A hollow gear that drives the input of a robot's base reducer. z = 0 is the end of the reducer's input sleeve; z rises away from the reducer.

- Sleeve: 70 mm outside, 50 mm bore, six M5 threads on 60 mm, 12.5 mm deep.
- Pinion: module 2, 24 teeth, 102 mm away, its teeth from z = 2.5 to 20.
- Ball bearing 75 x 95 x 10 from z = 20 to 30, which steadies the gear's free end.
- A fixed 45 mm cable tube passes through.
- Room: 172 mm across; the reducer's back is at z = −4.
- Torque 49 N m at peak, 1,250 rpm, in grease.
- The pair may add 0.3 minutes of arc of play at the joint, after the reducer's 32.5:1.
- Needed: 600 a year, at low cost.

The centre distance fixes 102 − 24 = 78 teeth of module 2, with a 160 mm tip that clears the room by 6 mm. Peak tooth force is 49 / 0.078 ≈ 630 N, so 14 mm of face is ample, and the wider pinion overlaps it on both sides.

I turn it from 42CrMo4, hob it and induction harden the teeth. Grinding them would cost more than it brings: 0.3 minutes allows about 0.22 mm of backlash, and I set 0.18 for the pair, half of it on this gear.

A 2 mm skirt slips over the sleeve and centres the gear. Six screws go through a 10 mm web, whose 50 mm bore leaves 2.5 mm round the cable tube. Beyond the web the bore opens to 69.5 mm so that the heads fit. That leaves the bearing's journal a ring 2.75 mm thick. Pilot and journal are ground, as they decide how true the teeth run.

The model, in build123d:

```python
"""J1 centre gear."""

import math
from types import SimpleNamespace as Sizes
from build123d import *

CLEAR = {3: 3.4, 4: 4.5, 5: 5.5, 6: 6.6, 8: 9, 10: 11, 16: 18}
GRIP = 0.02  # the journal is half of this larger than the bearing's bore
HANG = (Align.CENTER, Align.CENTER, Align.MAX)
J1_GEARBOX = Sizes(od=222, flange=20, pcd=204, n=8, m=10, body=182, rear=23, out=170, out_z=45, out_pcd=113, out_n=8, out_m=10, out_l=25,
                   sleeve=70, bore=50, tail=27, in_pcd=60, in_m=5, in_l=12.5, ratio=32.5, rated=490, peak=1225, grams=(3500, 9200, 1300))
GEAR_BEARING = (75, 95, 10)


def ring(pcd, count, start=0, z=0):
    return [Rot(0, 0, start + 360 * k / count) * Pos(pcd / 2, 0, z) for k in range(count)]


def half_section(points):
    """The face of (radius, z) points, ready to revolve about Z."""
    return Face(Wire.make_polygon([(r, 0, z) for r, z in dict.fromkeys(points)]))


def drilled(d, depth):
    Cylinder(d / 2, depth, align=HANG, mode=Mode.SUBTRACT)


J1_SEAT_Z = 113
J1_MODULE = 2
J1_GEAR_TEETH = 78
GEAR_BEARING_Z = 160


def lathe_work(outside, inside=()):
    """Revolves (diameter, z) points: the outside, and the bore if there is one, both with z rising."""
    ends = [(d / 2, z) for d, z in inside[::-1]] or [(0, outside[-1][1]), (0, outside[0][1])]
    revolve(half_section([(d / 2, z) for d, z in outside] + ends), Axis.Z)


def involute_gear(module, teeth, backlash):
    """The face of a 20 degree spur gear, with a tooth on +X."""
    pitch = module * teeth / 2
    base, tip, root = pitch * math.cos(math.radians(20)), pitch + module, pitch - 1.25 * module
    roll = lambda r: math.sqrt(max(r * r / base ** 2 - 1, 0)) - math.acos(min(base / r, 1))
    half = lambda r: (math.pi * module / 2 - backlash) / (2 * pitch) + roll(pitch) - roll(r)
    polar = lambda r, a: Vector(r * math.cos(a), r * math.sin(a))
    radii, step, edges = [root + (tip - root) * k / 5 for k in range(6)], 2 * math.pi / teeth, []
    for k in range(teeth):
        rising, falling = ([polar(r, k * step + way * half(r)) for r in radii] for way in (-1, 1))
        edges += [Edge.make_spline(rising), Edge.make_three_point_arc(rising[-1], polar(tip, k * step), falling[-1]), Edge.make_spline(falling[::-1]),
                  Edge.make_three_point_arc(falling[0], polar(root, (k + 0.5) * step), polar(root, (k + 1) * step - half(root)))]
    return Face(Wire(edges))


def cut_teeth(gear):
    """Takes the tooth gaps out of a turned blank."""
    rim_face = Face(Wire.make_circle(gear.tip / 2 + 1), [involute_gear(gear.module, gear.teeth, gear.backlash).outer_wire()])
    extrude(Pos(0, 0, gear.z0) * rim_face, gear.z1 - gear.z0, dir=(0, 0, 1), mode=Mode.SUBTRACT)


J1_BACKLASH = 0.18


def spur(module, teeth, backlash, z0, z1):
    """Each gear of a pair has half of their backlash."""
    return Sizes(module=module, teeth=teeth, z0=z0, z1=z1, tip=module * (teeth + 2), backlash=backlash / 2)


J1_GEAR = spur(J1_MODULE, J1_GEAR_TEETH, J1_BACKLASH, 4, 18)
J1_GEAR_WEB, J1_JOURNAL, J1_JOURNAL_Z = 10, GEAR_BEARING[0] + GRIP / 2, GEAR_BEARING_Z - J1_SEAT_Z - J1_GEARBOX.tail
J1_GEAR_END = J1_JOURNAL_Z + GEAR_BEARING[2]
J1_GEAR_OUT = [(83, -2), (84, -1.5), (84, J1_GEAR.z0), (J1_GEAR.tip, J1_GEAR.z0), (J1_GEAR.tip, J1_GEAR.z1), (80, J1_GEAR.z1), (80, J1_JOURNAL_Z),
               (J1_JOURNAL, J1_JOURNAL_Z), (J1_JOURNAL, J1_GEAR_END - 0.5), (J1_JOURNAL - 1, J1_GEAR_END)]
J1_GEAR_IN = [(J1_GEARBOX.sleeve + 1, -2), (J1_GEARBOX.sleeve, -1.5), (J1_GEARBOX.sleeve, 0), (J1_GEARBOX.bore, 0), (J1_GEARBOX.bore, J1_GEAR_WEB), (69.5, J1_GEAR_WEB), (69.5, J1_GEAR_END)]


def input_holes(box, z=0):
    return ring(box.in_pcd, 6, 0, z)


with BuildPart() as gear:
    lathe_work(J1_GEAR_OUT, J1_GEAR_IN)
    with Locations(*input_holes(J1_GEARBOX, J1_GEAR_WEB)):
        drilled(CLEAR[5], J1_GEAR_WEB)
    cut_teeth(J1_GEAR)

result = gear.part
```
